The base is the standing foot of a palletizing robot. Datum: the turning axis, z = 0 under the feet, x forward; mm.

- Floor plate: eight M24 threads on radius 400, in pairs 15° apart about the diagonals.
- Gear unit above: output disc 350 across, seated at z = 205, with twelve M16 threads on radius 150. Its oil must stay in.
- Cable tube, 90 across, on the axis; lower end at z = 180.
- Stop block at z = 118, radius 313, angle 92.5°; four M12 on 120 × 47. About 120 kN level in a runaway.
- Connector covers at z = 232, from x = −365 to −730, 740 wide. Floor cables enter from below.
- A slack cable turn, reaching about 220 from the axis, lies inside.
- Turning parts sweep above z = 224 out to radius 208, and above z = 287 beyond that.
- Tilt 16 kN m, torque 9.8 kN m.
- Dusty halls; 400 a year.

The brief asks for a stiff foot that is hollow for cables yet tight for oil. Ductile iron, sand-cast over one large core, gives both in one piece, with the connector box cast on behind.

The disc sits in a 12 mm deep recess on a 27 mm floor, thickened to 33 mm under the screw heads, and its screws enter from below. Tilt loads the worst screw with about 4 × 16,000 / (12 × 0.3) = 18 kN, which M16 carries easily. An O-ring groove in the seat keeps the oil from the screw holes, and the cable tube is pressed into the floor.

A conical skin about 16 mm thick leads the load out to the feet. Solid posts stand under the eight bolt heads, so that tightening doesn't bend the skin. Only the pads at the four diagonals touch the floor plate, which keeps milling short. The stop block's pad is 36 mm thick for its M12 threads. The box's rear wall leans inward toward the floor. Cut faces carry 3 mm of stock.

The part in CadQuery (millimetres):

```python
"""Base."""

import math
import cadquery as cq

STOCK, DRAFT, LEAD_IN = 3, 1.5, 1
FOOT_R, FOOT_H = 400, 90
FOOT_ANGLES = [corner + half for corner in (45, 135, 225, 315) for half in (-7.5, 7.5)]
SKIRT_Z, PLATE_Z, NECK_Z, NECK_R = 15, 95, 217, 192
BASE_FLOOR_Z, CARRIER_Z = 172, 205
BOX_FRONT, BOX_REAR, BOX_HALF, BOX_Z, BOX_WALL, BOX_RIM = -365, -730, 370, 232, 12, 26
SOCKET_Z = 78
EARTH_AT = (-520, -318, 200)
OIL_DRAIN_ANGLE = 120
OIL_DRAIN_Z = 191
OIL_SUMP_R = 60
STOP_ANGLE = -87.5
STOP_R = 313
STOP_PAD_Z = 118
TURN_CARRIER_D = 350
CABLE_TUBE_D = 90
GROOVE_W = 5.4
GROOVE_DEPTH = 2.7
FACE_SEALS = {"Stop ring": 530, "Cover": 390, "Inner output": 190, "Outer output": 260}  # bores; this part has only "Inner output", which lies inside the disc's screws
BUNDLE_CLAMP_HIGH, BUNDLE_CLAMP_PITCH = 58, 52


def polar(r, angle, about=(0, 0)):
    return about[0] + r * math.cos(math.radians(angle)), about[1] + r * math.sin(math.radians(angle))


def circle_of(r, count, start=0, about=(0, 0)):
    return [polar(r, start + 360 * k / count, about) for k in range(count)]


def corners(long, wide, about=(0, 0)):
    return [(about[0] + i * long / 2, about[1] + j * wide / 2) for i in (-1, 1) for j in (-1, 1)]


def outline(circles):
    """The outline that tangents wrap round circles (x, y, r), taken anticlockwise; a negative r is a hollow corner."""
    touch = []
    for (x0, y0, r0), (x1, y1, r1) in zip(circles, circles[1:] + circles[:1]):
        touch.append(math.degrees(math.atan2(y1 - y0, x1 - x0) - math.acos((r0 - r1) / math.hypot(x1 - x0, y1 - y0))))
    path = cq.Workplane("XY").moveTo(*polar(circles[0][2], touch[-1], circles[0]))
    for k, (x, y, r) in enumerate(circles):
        sweep = (touch[k] - touch[k - 1]) % 360 - (360 if r < 0 else 0)
        after = circles[(k + 1) % len(circles)]
        path = path.threePointArc(*(polar(r, touch[k - 1] + sweep * f, (x, y)) for f in (0.5, 1)))
        path = path.lineTo(*polar(after[2], touch[k], after))
    return path.close()


def oblong(x0, y0, x1, y1, r):
    return [(x0 + r, y0 + r, r), (x1 - r, y0 + r, r), (x1 - r, y1 - r, r), (x0 + r, y1 - r, r)]


def pad(circles, z0, z1, edge=0, draft=DRAFT):
    """An outline in x and y, drawn from z0 to z1 with draft, its far edge rounded."""
    high = abs(z1 - z0)
    if len(circles) == 1:
        x, y, r = circles[0]
        far = r - high * math.tan(math.radians(draft))
        body = spun([(0, 0), (r, 0), (far, high), (0, high)]).translate((x, y, 0))
    else:
        body = outline(circles).extrude(high, taper=draft)
    if edge:
        body = body.faces(">Z").edges().fillet(edge)
    if z1 < z0:
        body = body.mirror("XY")
    return body.translate((0, 0, z0))


def slab(circles, y0, y1):
    """The same for an outline in x and z, drawn along y."""
    return pad(circles, -y0, -y1, draft=0).rotate((0, 0, 0), (1, 0, 0), 90)


def spun(points, radius=0):
    """A body turned about z from (r, z) points; radius rounds the corners off the axis."""
    section = cq.Sketch().polygon([*points, points[0]])
    if radius:
        section = section.vertices("not <X").fillet(radius)
    return cq.Workplane("XZ").placeSketch(section).revolve()


COARSE = {3: 0.5, 4: 0.7, 5: 0.8, 6: 1, 8: 1.25, 10: 1.5, 12: 1.75, 16: 2, 20: 2.5, 24: 3}
CLEAR = {3: 3.4, 4: 4.5, 5: 5.5, 6: 6.6, 8: 9, 10: 11, 12: 13.5, 16: 17.5, 20: 22, 24: 25}
UP, DOWN = (0, 0, 1), (0, 0, -1)


def drilling(at, along, d, depth, mouth_d=0, mouth_depth=0):
    """A drilled hole with a pointed end, wider at its mouth if it is tapped or reamed."""
    r, mouth = d / 2, (mouth_d or d) / 2
    points = [(0, -1), (mouth, -1)]
    if mouth_d:
        points += [(mouth, mouth_depth), (r, mouth_depth)]
    points += [(r, depth), (0, depth + 0.6 * r)]
    return spun(points).val().moved(cq.Plane(at, None, along).location)


def seat(at, along, d, depth, boss=0, fit=False):
    """A round recess; boss: what stays in the middle."""
    r = d / 2
    if boss:
        points = [(boss / 2, 0), (r, 0), (r, depth), (boss / 2, depth)]
    else:
        points = [(0, 0), *([(r + LEAD_IN, 0), (r, LEAD_IN)] if fit else [(r, 0)]), (r, depth), (0, depth)]
    return spun(points).val().moved(cq.Plane(at, None, along).location)


def flat(at, along, long, wide, r, depth):
    """An oblong recess; long lies along x."""
    body = pad(oblong(-long / 2, -wide / 2, long / 2, wide / 2, r), 0, depth, draft=0)
    return body.val().moved(cq.Plane(at, (1, 0, 0), along).location)


def tapped(at, along, size, thread, pitch=0, depth=0):
    pitch = pitch or COARSE[size]
    return drilling(at, along, round(size - pitch - 0.01, 1), depth or thread + math.ceil(2 * pitch), size, thread)


def reamed(at, along, d, depth):
    return drilling(at, along, d - (0.2 if d <= 13 else 0.5), depth, d, depth - 0.5)


def faced(at, along, d, over=STOCK):
    """A round face at that point, with all that stands over it taken off."""
    return seat((cq.Vector(at) - cq.Vector(along) * over).toTuple(), along, d, over)


def groove(at, along, seal):
    """The groove of an O-ring in a face."""
    return seat(at, along, FACE_SEALS[seal] + 2 * GROOVE_W, GROOVE_DEPTH, boss=FACE_SEALS[seal])


SIDES = (-1, 1)  # toward -y and toward +y
TURN_OUTPUT_BOLTS = circle_of(150, 12, 15)
BOX_BOLT_Y = BOX_HALF - BOX_RIM / 2
LID_BOLTS = [(x, s * BOX_BOLT_Y) for x in (-480, -690) for s in SIDES] + [(BOX_REAR + BOX_RIM / 2 + 3, s * 130) for s in SIDES]
PANEL_BOLTS = [(-415, s * BOX_BOLT_Y) for s in SIDES] + [(BOX_FRONT - BOX_RIM / 2, s * 130) for s in SIDES]
STOP_BOLTS = corners(120, 47)
STOP_PLACE = cq.Location((0, 0, 0), (0, 0, 1), STOP_ANGLE + 90) * cq.Location((0, STOP_R, STOP_PAD_Z))
STOP_PAD_T = 36
TURN_ZERO = STOP_ANGLE + 225
BASE_CLAMP = cq.Plane((-270, 0, SOCKET_Z + BUNDLE_CLAMP_HIGH / 2), (0, 1, 0), DOWN)


def on_plane(plane, points):
    return [(plane.toWorldCoords(p).toTuple(), (plane.zDir * -1).toTuple()) for p in points]


def radial(r, angle, z, about=(0, 0)):
    """Mouth and direction of a hole toward an upright axis."""
    return (*polar(r, angle, about), z), (*polar(-1, angle), 0)


def zero_hole(at, along):
    return reamed(at, along, 8, 11)


FOOT_PAD = [(FOOT_R - 8, -72, 42), (FOOT_R - 8, 72, 42)]
BASE_PLAN = [(*polar(r, quarter + a), corner) for quarter in (0, 90, 180, 270) for r, a, corner in ((125, 0, 300), (372, 33, 80), (372, 57, 80))]
BOX_PLAN = oblong(BOX_REAR, -BOX_HALF, BOX_FRONT, BOX_HALF, 22)
OIL_SUMP = drilling((*polar(OIL_SUMP_R, OIL_DRAIN_ANGLE), CARRIER_Z), DOWN, 10, CARRIER_Z - OIL_DRAIN_Z)
OIL_DRAIN = tapped(*radial(NECK_R + 1.2, OIL_DRAIN_ANGLE, OIL_DRAIN_Z), 16, 16, 1.5, depth=NECK_R - OIL_SUMP_R + 2)
BASE_CUTS = [faced((0, 0, NECK_Z), DOWN, 2 * NECK_R + 6),
             seat((0, 0, NECK_Z), DOWN, TURN_CARRIER_D, NECK_Z - CARRIER_Z, fit=True),
             seat((0, 0, CARRIER_Z), DOWN, CABLE_TUBE_D, CARRIER_Z - BASE_FLOOR_Z + 4, fit=True),
             faced(EARTH_AT, DOWN, 36),
             flat(((BOX_FRONT + BOX_REAR) / 2, 0, BOX_Z + STOCK), DOWN, BOX_FRONT - BOX_REAR + 8, 2 * BOX_HALF + 8, 12, STOCK),
             *[faced((*polar(FOOT_R, a), FOOT_H), DOWN, 56, over=14) for a in FOOT_ANGLES],
             *[drilling((*polar(FOOT_R, a), FOOT_H), DOWN, 25, FOOT_H + 1) for a in FOOT_ANGLES],
             flat((STOP_PLACE * cq.Location((0, 0, 20))).toTuple()[0], DOWN, 172, 90, 12, 20),
             *[faced((*polar(FOOT_R - 8, a), 0), UP, 250) for a in (45, 135, 225, 315)],
             faced((0, 0, BASE_FLOOR_Z), UP, 332),
             groove((0, 0, CARRIER_Z), DOWN, "Inner output"),
             OIL_SUMP, OIL_DRAIN, tapped(EARTH_AT, DOWN, 8, 18),
             *[drilling((*p, CARRIER_Z), DOWN, CLEAR[16], 36) for p in TURN_OUTPUT_BOLTS],
             *[tapped((*p, BOX_Z), DOWN, 6, 15) for p in LID_BOLTS + PANEL_BOLTS],
             *[tapped(*hole, 12, 24) for hole in on_plane(cq.Plane(STOP_PLACE), STOP_BOLTS)], zero_hole(*radial(NECK_R + 1, TURN_ZERO, 195)),
             *[tapped(*hole, 6, 15) for hole in on_plane(BASE_CLAMP, circle_of(BUNDLE_CLAMP_PITCH / 2, 2))],
             *[tapped((x, s * y, z), (0, -s, 0), size, 26) for s in SIDES for x, y, z, size in ((-10, 423, 72, 12), (5, 425, 34, 8), (-530, 369, 160, 8), (-620, 367, 90, 8))]]  # accessory threads


def base_skin():
    # the box's rear leans out over the floor cables
    lean = (
        cq.Workplane("XZ", origin=(0, BOX_HALF, 0))
        .polyline([(BOX_REAR, BOX_Z - 20), (BOX_REAR + 55, SKIRT_Z), (BOX_REAR, SKIRT_Z)])
        .close()
        .extrude(2 * BOX_HALF)
    )
    cone = (
        cq.Sketch()
        .polygon([(0, 60), (400, 60), (400, PLATE_Z - 2), (228, 146), (222, 160), (NECK_R + 2, 170), (NECK_R, NECK_Z + STOCK), (0, NECK_Z + STOCK), (0, 60)])
        .vertices(">>Y[-3] or >>Y[-4]")
        .fillet(10)
        .reset()
        .vertices(">>Y[-2]")
        .fillet(24)
    )
    base = (
        pad(BOX_PLAN, BOX_Z + STOCK, SKIRT_Z)
        .cut(lean)
        .union(pad(BASE_PLAN, SKIRT_Z, PLATE_Z, 8, 2))
        .union(pad(oblong(BOX_FRONT - 30, 8 - BOX_HALF, -200, BOX_HALF - 8, 20), SKIRT_Z, PLATE_Z - 3, 8))
        .union(cq.Workplane("XZ").placeSketch(cone).revolve())
        .union(pad([(BOX_FRONT + 5, -135, 25), (-190, -60, 25), (-190, 60, 25), (BOX_FRONT + 5, 135, 25)], 60, NECK_Z - 5, 14, 3))  # cable tunnel
    )
    for a in (45, 135, 225, 315):
        base = base.union(pad(FOOT_PAD, SKIRT_Z + 2, -STOCK, draft=3).rotate((0, 0, 0), (0, 0, 1), a))
    base = base.union(pad(oblong(-81, -40, 81, 40, 8), -30, STOCK, draft=3).val().moved(STOP_PLACE))
    return base.union(slab([(215, 120, 30), (390, 92, 8), (215, 150, 12)], -7, 7))  # calibration rib


def base_room():
    """The hollow under the base and in its box."""
    half = BOX_HALF - BOX_WALL - 6
    side = (
        cq.Sketch()
        .polygon([(BOX_FRONT - BOX_WALL, -40), (BOX_FRONT - BOX_WALL, BOX_Z - 24), (BOX_REAR + BOX_WALL + 2, BOX_Z - 24), (BOX_REAR + BOX_WALL + 71, -40), (BOX_FRONT - BOX_WALL, -40)])
        .vertices()
        .fillet(8)
    )
    room = (
        cq.Workplane("XZ", origin=(0, half, 0))
        .placeSketch(side)
        .extrude(2 * half)
        .union(pad(oblong(BOX_REAR + BOX_RIM + 3, BOX_RIM - BOX_HALF, BOX_FRONT - BOX_RIM, BOX_HALF - BOX_RIM, 12), BOX_Z - 30, BOX_Z + 40, draft=0))
        .union(spun([(0, -40), (406, -40), (404, 76), (215, 133), (176, 150), (174, BASE_FLOOR_Z + 6), (0, BASE_FLOOR_Z + 6)], 5))
        .union(pad(oblong(BOX_FRONT - 28, 24 - BOX_HALF, -215, BOX_HALF - 24, 14), -40, 74, 6, 0))
        .union(pad([(BOX_FRONT - 30, -118, 22), (-180, -45, 22), (-180, 45, 22), (BOX_FRONT - 30, 118, 22)], -40, 145, 10, 0))
        .union(pad([(BOX_FRONT - 30, -112, 20), (-235, -52, 20), (-235, 52, 20), (BOX_FRONT - 30, 112, 20)], 100, NECK_Z - 20, 10, 0))
    )
    for s in SIDES:  # lifting eyes
        room = room.union(slab([(BOX_FRONT - 38, 168, 15), (BOX_FRONT - 38, 180, 15)], s * (BOX_HALF - 30), s * (BOX_HALF + 10)))
    room = room.union(pad([(0, 0, 42)], 100, NECK_Z + 40, draft=0))
    room = room.cut(spun([(134, BASE_FLOOR_Z - STOCK), (164, BASE_FLOOR_Z - STOCK), (167, BASE_FLOOR_Z + 8), (131, BASE_FLOOR_Z + 8)]))
    for a in (45, 135, 225, 315):
        room = room.cut(pad([(x, y, r + 1) for x, y, r in FOOT_PAD], -STOCK, 28, draft=0).rotate((0, 0, 0), (0, 0, 1), a))
    for a in FOOT_ANGLES:
        room = room.cut(pad([(*polar(FOOT_R, a), 30)], 20, 140, draft=0))
    return (
        room.cut(pad(oblong(-20, -40, 20, 40, 10), NECK_Z, BASE_CLAMP.origin.z).translate((BASE_CLAMP.origin.x, 0, 0)))
        .cut(pad(oblong(-100, -62, 100, 44, 16), 20, -STOP_PAD_T).val().moved(STOP_PLACE))
        .cut(pad([(0, 0, 14), (0, -40, 14)], STOCK, -24).translate(EARTH_AT))
    )


def base_casting():
    return (
        base_skin()
        .cut(base_room())
        .cut(pad([(0, 0, TURN_CARRIER_D / 2 - STOCK)], NECK_Z + STOCK, CARRIER_Z + STOCK, draft=5))
    )


base = base_casting().val().cut(*BASE_CUTS).clean()

result = cq.Workplane(obj=base)
```
